- Closes the right side of a small toy gearbox against hair, and supports the free ends of what runs in it.
- Datum: axle axis at the joint face; X ahead, Y up, Z right, all mm.
- Axle: 2 mm steel, with a knurl 2.07 across under the right hub that has to pass through the bearing. Its gear, 13.7 across, reaches Z 0.9; the right wheel's hub starts at Z 7.35 and needs 0.25 of play.
- Gear pin: 1.5 mm, fixed in the left half at (7.21, 5.05), tip at Z 5.6. Its gear, 14.9 across, ends at Z 3.6 and needs 0.2 of float.
- Motor: front face at Z 0, centre (15.67, 1.97), 12 across and 10 over its flats, which face ahead and behind; length varies by ±0.2. Its shaft reaches Z 4.2, with a gear 4.7 across.
- Left half: 1.4 mm pegs, 3 long, at (-2.3, 9.1), (16.1, 10.3), (21.9, -3.5); screw thread at (7.21, 16.55). The two mouldings may shrink differently.
- Chassis posts: X -11.3 and 26.6, top Y 0.8, Z 0, 2 mm screws.
- Load: 40 N down above the peg at X -2.3.
- Quantity: 200,000 a year.

The gear pin sets the tooth spacing, so the lid has to centre on the pin and on nothing else. It has a 1.53 mm bore for the pin. The three pegs get slots of 1.48 x 1.8 mm that point at the pin, so unlike shrinkage lets each peg slide along its slot and the halves still close.

It is an ABS injection moulding with 1 mm walls and a 1.2 mm plate, whose inner face at Z 4.8 clears the motor shaft. The axle bearing runs from Z 4.8 to 7.1, of which the first 0.2 is a lead-in, and 40 N on it gives 40/(2 x 2.1) = 9.5 MPa.

Three ribs stop 0.35 mm short of the motor. They keep it in its pocket, yet a can 0.2 mm too long doesn't hold the lid open. The pin's boss ends at Z 3.8, which gives the gear its float. Corners are rounded inside and out.

The part in CadQuery (millimetres):

```python
"""Gear lid. The right half: its slots sit on the pegs, and it steadies the gear pin and keeps the motor in by three ribs."""

import math
import cadquery as cq


def polar(r, angle):
    """The vector in plan of length r at an angle in degrees."""
    return cq.Vector(r * math.cos(math.radians(angle)), r * math.sin(math.radians(angle)), 0)


RIB = 1.1
DRAFT = 1
FINE_DRAFT = 0.6
CLEAR_D = 2.2
TRACK = 30
AXLE_D = 2
AXLE_RUN_D = 2.1
END_PLAY = 0.5
HUB_L = 5.3
ROOT_R = 0.4  # round at the root of a boss or a rib
CASE_CORNER_R = 0.5
MODULE = 0.4
PINION_TEETH, FIRST_WHEEL_TEETH, SECOND_PINION_TEETH, AXLE_GEAR_TEETH = 9, 36, 11, 33  # 4 x 3 = 12 : 1
PIN_ANGLE, MOTOR_ANGLE = 35, -20  # lines of centres, from the axle to the pin and on to the motor
PIN_AT = polar(MODULE * (SECOND_PINION_TEETH + AXLE_GEAR_TEETH) / 2, PIN_ANGLE)
MOTOR_AT = PIN_AT + polar(MODULE * (PINION_TEETH + FIRST_WHEEL_TEETH) / 2, MOTOR_ANGLE)
MOTOR_D = 12
MOTOR_FLATS = 10
MOTOR_END_ROOM = 0.35  # the can is 15 +-0.2 long, and never holds the lid open
GEAR_PIN_L = 10
GEAR_PIN_Z = -4.4
PIN_SEAT_D = 1.53
CASE_Y = -5
CASE_WALL = 1
CASE_PLATE = 1.2
LID_DEPTH = 6
AXLE_ROOM_R, WHEEL_ROOM_R, MOTOR_PLAY = 7.2, 8, 0.35
WHEEL_ROOMS = [(cq.Vector(0, (AXLE_RUN_D - AXLE_D) / 2, 0), AXLE_ROOM_R), (PIN_AT, WHEEL_ROOM_R)]  # under weight the axle rides at the top of its bearings
CASE_HALF_SPAN = (TRACK - HUB_L - END_PLAY) / 2  # from the middle of the wheel track, at Z -5, to the end of each bearing
SLEEVE_D = 4.8
PIN_BOSS_D = 3.5
PEGS = [(-2.3, 9.1), (16.1, 10.3), (21.9, -3.5)]
PEG_D = 1.4
PEG_PLAY = 0.08
PEG_BOSS_D = 3.8
PEG_SLOT_L = 1.8  # the lid's slots point at the gear pin, so that the halves may shrink unlike and still centre on it
LUGS_X, LUG_Y, LUG_T, LUG_W, LUG_END = (-11.3, 26.6), 0.8, 2.2, 5.6, 2.4
CASE_SCREW, EAR_BOSS_D, LID_EAR_T = PIN_AT + cq.Vector(0, 11.5, 0), 5, 2.5  # draws the halves together above the gears
FIRST_WHEEL_Z = 1.6
FIRST_WHEEL_W = 2
GEAR_FLOAT = 0.2


def boss(x, y, z0, z1, d):
    """A drafted boss, d across at z0 and narrowing toward z1."""
    height = abs(z1 - z0)
    top_r = d / 2 - height * math.tan(math.radians(DRAFT))
    return cq.Solid.makeCone(d / 2, top_r, height, cq.Vector(x, y, z0), cq.Vector(0, 0, z1 - z0))


def rib(a, b, z0, z1, thick=RIB):
    """A drafted rib from a to b in plan, with its root at z0."""
    a, b = cq.Vector(a), cq.Vector(b)
    middle = (a + b) * 0.5 + cq.Vector(0, 0, z0)
    return (
        cq.Workplane(cq.Plane(origin=middle, xDir=b - a, normal=(0, 0, z1 - z0)))
        .rect((b - a).Length, thick)
        .extrude(abs(z1 - z0), taper=FINE_DRAFT)
    )


def bore(x, y, z0, z1, d, lead_in=0.2):
    """A straight hole from z0 up to z1, with a lead-in at z0."""
    return (
        cq.Workplane("XZ", origin=(x, y, z0))
        .polyline([(0, 0), (d / 2 + lead_in, 0), (d / 2, lead_in), (d / 2, z1 - z0), (0, z1 - z0)])
        .close()
        .revolve(360, (0, 0, 0), (0, 1, 0))
    )


def blend(x, y, z, d, way=1, radius=ROOT_R):
    """The round at the root of a boss that is d across there; way is 1 if it stands on a face and -1 if it hangs from it."""
    r = d / 2 - 0.03
    mid = radius * (1 - math.sqrt(0.5))
    return (
        cq.Workplane("XZ", origin=(x, y, z))
        .moveTo(r - 0.3, -0.2 * way)
        .lineTo(r + radius, -0.2 * way)
        .lineTo(r + radius, 0)
        .threePointArc((r + mid, mid * way), (r, radius * way))
        .lineTo(r - 0.3, radius * way)
        .close()
        .revolve(360, (0, 0, 0), (0, 1, 0))
    )


def corners(body):
    """The edges at which two faces meet in a sharp inside corner."""
    solid = body.solids().val()

    def is_corner(edge):
        middle = edge.positionAt(0.5)
        faces = edge.ancestors(solid, "Face").Faces()
        if len(faces) < 2:
            return False
        a, b = (face.normalAt(middle).normalized() for face in faces[:2])
        return a.getAngle(b) > math.radians(30) and solid.isInside(middle + (a - b) * 0.02)

    return body.edges().filter(is_corner)


def among(vertices, others):
    """Those of the vertices that lie on one of the others."""
    return [vertex for vertex in vertices if any(vertex.distance(other) < 0.001 for other in others)]


def lid_block(depth, more, pegs=()):
    """The rooms of the two gears and the motor, grown by more, from the joint face to a depth, with the bosses of the pegs given, and every corner rounded."""
    grown = MOTOR_PLAY + more
    outline = (
        cq.Sketch()
        .push([MOTOR_AT])
        .circle(MOTOR_D / 2 + grown)
        .rect(MOTOR_FLATS + 2 * grown, 2 * MOTOR_D, mode="i")
        .reset()
    )
    pod = list(outline.vertices().vals())
    circles = [(at, r + more) for at, r in WHEEL_ROOMS] + [(peg, PEG_BOSS_D / 2) for peg in pegs]
    for at, r in circles:
        outline.reset().push([at]).circle(r)
    face = outline.reset().clean().faces().val()
    sharp = face.Vertices()
    face = face.fillet2D(CASE_CORNER_R + more + 0.3, among(sharp, pod))
    face = face.fillet2D(CASE_CORNER_R, among(face.Vertices(), sharp))
    return (
        cq.Workplane(obj=face)
        .extrude(depth, taper=DRAFT)
        .faces(">Z")
        .edges()
        .fillet(CASE_CORNER_R + more)
    )


def case_half(block, ear_depth):
    """What both halves have on their block: the webbed ear for their screw, and the two split lugs with rounded roots."""
    lug_y = LUG_Y + LUG_T / 2
    half = (
        block
        .union(boss(CASE_SCREW.x, CASE_SCREW.y, 0, ear_depth, EAR_BOSS_D))
        .union(rib(PIN_AT, CASE_SCREW, 0, ear_depth, EAR_BOSS_D - 0.4))
        .union(rib((LUGS_X[0] - LUG_END, lug_y), (LUGS_X[1] + LUG_END, lug_y), 0, LUG_W / 2, LUG_T))
    )
    half = corners(half).fillet(CASE_CORNER_R)
    holes = (
        cq.Workplane("XZ", origin=(0, LUG_Y, 0))
        .pushPoints([(x, 0) for x in LUGS_X])
        .circle(CLEAR_D / 2)
        .extrude(2 * LUG_T, both=True)
    )
    return half.cut(holes)


plate, end = LID_DEPTH - CASE_PLATE, CASE_Y + CASE_HALF_SPAN
lid = case_half(lid_block(LID_DEPTH, CASE_WALL, PEGS), LID_EAR_T).cut(lid_block(plate, 0))
for angle, reach in ((0, MOTOR_FLATS / 2), (70, MOTOR_D / 2), (-90, MOTOR_D / 2)):
    inner, outer = (MOTOR_AT + polar(r, angle) for r in (3.4, reach + MOTOR_PLAY + 0.4))
    lid = lid.union(rib(inner, outer, plate, MOTOR_END_ROOM))
lid = corners(lid).filter(lambda edge: edge.BoundingBox().zmax > LUG_W / 2 + 1).fillet(ROOT_R)

lid = (
    lid
    .union(boss(0, 0, plate, end, SLEEVE_D))
    .union(blend(0, 0, LID_DEPTH, SLEEVE_D))
    .cut(bore(0, 0, plate, end, AXLE_RUN_D))
)

pin_seat = FIRST_WHEEL_Z + FIRST_WHEEL_W + GEAR_FLOAT
lid = (
    lid
    .union(boss(PIN_AT.x, PIN_AT.y, plate, pin_seat, PIN_BOSS_D))
    .union(blend(PIN_AT.x, PIN_AT.y, plate, PIN_BOSS_D, -1))
    .union(boss(PIN_AT.x, PIN_AT.y, LID_DEPTH, LID_DEPTH + 0.9, PIN_BOSS_D))
    .union(blend(PIN_AT.x, PIN_AT.y, LID_DEPTH, PIN_BOSS_D))
    .cut(bore(PIN_AT.x, PIN_AT.y, pin_seat, GEAR_PIN_Z + GEAR_PIN_L + 0.4, PIN_SEAT_D))
)

for x, y in PEGS:
    slot = (
        cq.Workplane(cq.Plane(origin=(x, y, 0), xDir=cq.Vector(x, y, 0) - PIN_AT, normal=(0, 0, 1)))
        .slot2D(PEG_SLOT_L, PEG_D + PEG_PLAY)
        .extrude(LID_DEPTH)
    )
    mouth = cq.selectors.BoxSelector((x - 1, y - 1, -0.1), (x + 1, y + 1, 0.1), boundingbox=True)
    lid = lid.cut(slot).edges(mouth).chamfer(0.3)

lid = lid.cut(bore(CASE_SCREW.x, CASE_SCREW.y, 0, LID_EAR_T, CLEAR_D))

result = lid
```
